Please design the end piece that lets a screw hold a cross tube in a landing skid. The drone has two such tubes, so 200 pieces are needed a year.

The skid is a tube of 44.45 x 2 mm. The cross tube, 25.4 x 1.5 mm, enters it at right angles through a close hole in the inner wall, and its end stops 13 mm past the skid's centre line. In the skid's outer wall, opposite, there is a 6.6 mm hole for an M6 screw that is 14 mm long under its head.

The splayed legs push the skids apart: about 80 N at each joint when the aircraft stands, and several times that when it lands. Tightening the screw must not dent the skid's thin wall. Wet grass and mud are usual.

An open tube gives a screw nothing to bite on, and pulling against an unsupported 2 mm wall would dent it. So the plug does both jobs: it holds the thread and props the wall from inside.

It is turned from 6061-T6. A 22.1 mm shank goes 20 mm into the cross tube, whose bore is 22.4 mm, and the gap is for glue. A 25 mm collar, 2 mm thick, rests on the tube's end and sets the depth.

A 12 mm nose then reaches to 7.2 mm from the tube's end. There it is milled to a radius of 20.2 mm about the skid's axis, so that it bears on the wall all round the hole. The M6 thread is 16 mm deep, more than the 12 mm that the screw enters.

A flat nose would meet the curved wall at only two points of its rim, top and bottom, and between them the wall would stand up to 0.9 mm clear. So the screw could draw the wall in. Over the 12 mm between those points, a strip of wall some 13 mm wide yields at about 0.8 kN (13 x 2² / 6 x 276 MPa x 4 / 12), and an M6 screw tightened to 10 N m pulls with about 8 kN. The saddle has to lie along the skid. Inside the skid nobody can reach the plug to turn it, so a tube's two plugs are glued in on a jig that holds both saddles in line, and the tube is marked to show which way they lie. Before the screws are tightened, the tube is turned by hand until the saddles lie along the skids. The screw's flat head still meets the round tube on a narrow line, so it is tightened to 3 N m only: that gives 2.5 kN, far more than a landing asks.

CAD program (FreeCAD, mm):

```python
"""Cross plug. z = 0 is the cross tube's end, 13 mm past the skid's centre line; z points to the skid's outer wall, and y along the skid."""

import FreeCAD as App
import Part
from FreeCAD import Vector

PITCH = {3: 0.5, 4: 0.7, 5: 0.8, 6: 1, 8: 1.25, 10: 1.5}
SKID_D = 44.45
SKID_WALL = 2
CROSS_PAST = 13
CROSS_NOSE = 12
CROSS_THREAD = 16
SADDLE_R = SKID_D / 2 - SKID_WALL  # the skid's inner wall
CROSS_NOSE_L = SADDLE_R - CROSS_PAST
NOSE_STOCK = 1  # the nose is turned longer by this, and then milled to the saddle
CROSS_PLUG_OUT = [(-20, 21.1), (-19.5, 22.1), (0, 22.1), (0, 25), (2, 25), (2, CROSS_NOSE), (CROSS_NOSE_L + NOSE_STOCK, CROSS_NOSE)]


def half_section(outside):
    """A turned piece's section, from a list of (place along the axis, diameter)."""
    rim = list(outside) + [(outside[-1][0], 0), (outside[0][0], 0)]
    points = [Vector(d / 2, 0, s) for s, d in rim]
    return Part.Face(Part.makePolygon(points + points[:1]))


def holes(part, spots, d, depth):
    """Holes that go down from their spots."""
    for spot in spots:
        part = part.cut(Part.makeCylinder(d / 2, depth, spot - Vector(0, 0, depth)))
    return part


def tapped(part, spots, d, depth):
    """Blind threads, drilled three pitches deeper."""
    part = holes(part, spots, d, depth)
    return holes(part, spots, d - PITCH[d], depth + 3 * PITCH[d])


plug = half_section(CROSS_PLUG_OUT).revolve(Vector(0, 0, 0), Vector(0, 0, 1), 360)
plug = tapped(plug, [Vector(0, 0, CROSS_NOSE_L + NOSE_STOCK)], 6, CROSS_THREAD + NOSE_STOCK)

# The saddle bears on the skid's wall all round the screw's hole
saddle = Part.makeCylinder(SADDLE_R, SKID_D, Vector(0, 0, -SKID_D / 2))
saddle.rotate(Vector(0, 0, 0), Vector(1, 0, 0), 90)
saddle.translate(Vector(0, 0, -CROSS_PAST))
plug = plug.common(saddle)

result = plug.removeSplitter()
Part.show(result)
```
